Two of these join the folding arms of a server's cable carrier to their rail connectors, so 100,000 are needed a year. Take the arm pin's axis at mid-height as datum. The connector pin is parallel to it, 42 mm away, and both pins are 4.5 mm in diameter. At the arm the link turns between two ears 26.1 mm apart. At the connector it enters a gap 18.3 mm high, centred on mid-height, between two knuckles 8.6 mm across. A 1.9 mm stop plate shares that gap, under the link. The hanging arm twists the link about its length with 2.5 N·m, and any slack at the pins shows as sag at the arm's far end.

Twist governs, so the narrowest section sets the sheet. The connector's gap leaves 16 mm of height beside the stop plate. With 2.28 mm sheet the shear stress is 3 × 2500 / (16 × 2.28²) = 90 MPa, against about 205 MPa at yield for S355. At 1.5 mm it would reach yield.

One strip of S355, made in a progressive die, forms the whole link, with an eye curled 300 degrees at each end. The eyes' inside radius is 2.3 mm, one sheet thickness, which this steel bends without cracking. Their 4.6 mm bore leaves 0.1 mm on the pin, to keep sag down.

The link is 25.7 mm high at the arm, to spread the twist over the ears' full spacing. It narrows 5.5 mm before the connector pin, clear of the knuckles' 4.3 mm radius. The neck sits 0.95 mm above centre, which leaves the stop plate its place below.

CAD program (CadQuery, mm):

```python
"""Link. From the arm's pin at the origin to the connector's pin on +x."""

from math import cos, radians, sin
import cadquery as cq

T = 1.21
LINK_T = 2.28
HEAVY_T = 1.9
LINK_R = 2.3
END_PLAY = 0.2
LINK_PLAY = 0.1
HEAVY_D = 4.5
ARM_H = 28.5
KNUCKLE_H, KNUCKLE_A = ARM_H - 2 * T - 2 * END_PLAY, 300
LINK_L, LINK_OFF, LINK_NECK_H, LINK_NECK_L = 42, 2.2, 16, 5.5
LINK_EYE_A = 25


def polar(centre, radius, angle):
    return centre[0] + radius * cos(radians(angle)), centre[1] + radius * sin(radians(angle))


def eye_length(bore, thickness, radius, angle, off):
    """How far before the pin a sheet starts to bend, to curl round a pin which lies off to the left of its middle."""
    bend, curl, a = radius + thickness / 2, (bore + thickness) / 2, radians(angle)
    flat = (curl * cos(a) - bend * (1 - cos(a)) - off) / sin(a)
    return (bend + curl) * sin(a) + flat * cos(a)


LINK_BORE = HEAVY_D + LINK_PLAY
LINK_EYE_L = eye_length(LINK_BORE, LINK_T, LINK_R, LINK_EYE_A, LINK_OFF)
NECK_TOP = (LINK_NECK_H + HEAVY_T) / 2

pin = (LINK_L, 0)
bend = (LINK_L - LINK_EYE_L, -LINK_OFF - LINK_T / 2 - LINK_R)  # centre of the bend before the eye
bend_end, bend_mid = 90 - LINK_EYE_A, 90 - LINK_EYE_A / 2
curl_start = -90 - LINK_EYE_A
curl_mid, curl_end = curl_start + KNUCKLE_A / 2, curl_start + KNUCKLE_A
inner, outer = LINK_BORE / 2, LINK_BORE / 2 + LINK_T

link = (
    cq.Workplane("XY")
    .moveTo(LINK_L / 2, -LINK_OFF + LINK_T / 2)
    .lineTo(*polar(bend, LINK_R + LINK_T, 90))
    .threePointArc(polar(bend, LINK_R + LINK_T, bend_mid), polar(bend, LINK_R + LINK_T, bend_end))
    .lineTo(*polar(pin, inner, curl_start))
    .threePointArc(polar(pin, inner, curl_mid), polar(pin, inner, curl_end))
    .lineTo(*polar(pin, outer, curl_end))
    .threePointArc(polar(pin, outer, curl_mid), polar(pin, outer, curl_start))
    .lineTo(*polar(bend, LINK_R, bend_end))
    .threePointArc(polar(bend, LINK_R, bend_mid), polar(bend, LINK_R, 90))
    .lineTo(LINK_L / 2, -LINK_OFF - LINK_T / 2)
    .close()
    .extrude(KNUCKLE_H / 2, both=True)
    .mirror("YZ", (LINK_L / 2, 0, 0), union=True)
)

# the neck, which lies between the connector's knuckles
neck_x = LINK_L - LINK_NECK_L + LINK_L / 2
notches = (
    cq.Workplane("XZ")
    .pushPoints([
        (neck_x, NECK_TOP + KNUCKLE_H / 2),
        (neck_x, NECK_TOP - LINK_NECK_H - KNUCKLE_H / 2),
    ])
    .rect(LINK_L, KNUCKLE_H)
    .extrude(2 * HEAVY_D, both=True)
    .edges("|Y")
    .fillet(1)
)

result = link.cut(notches)
```
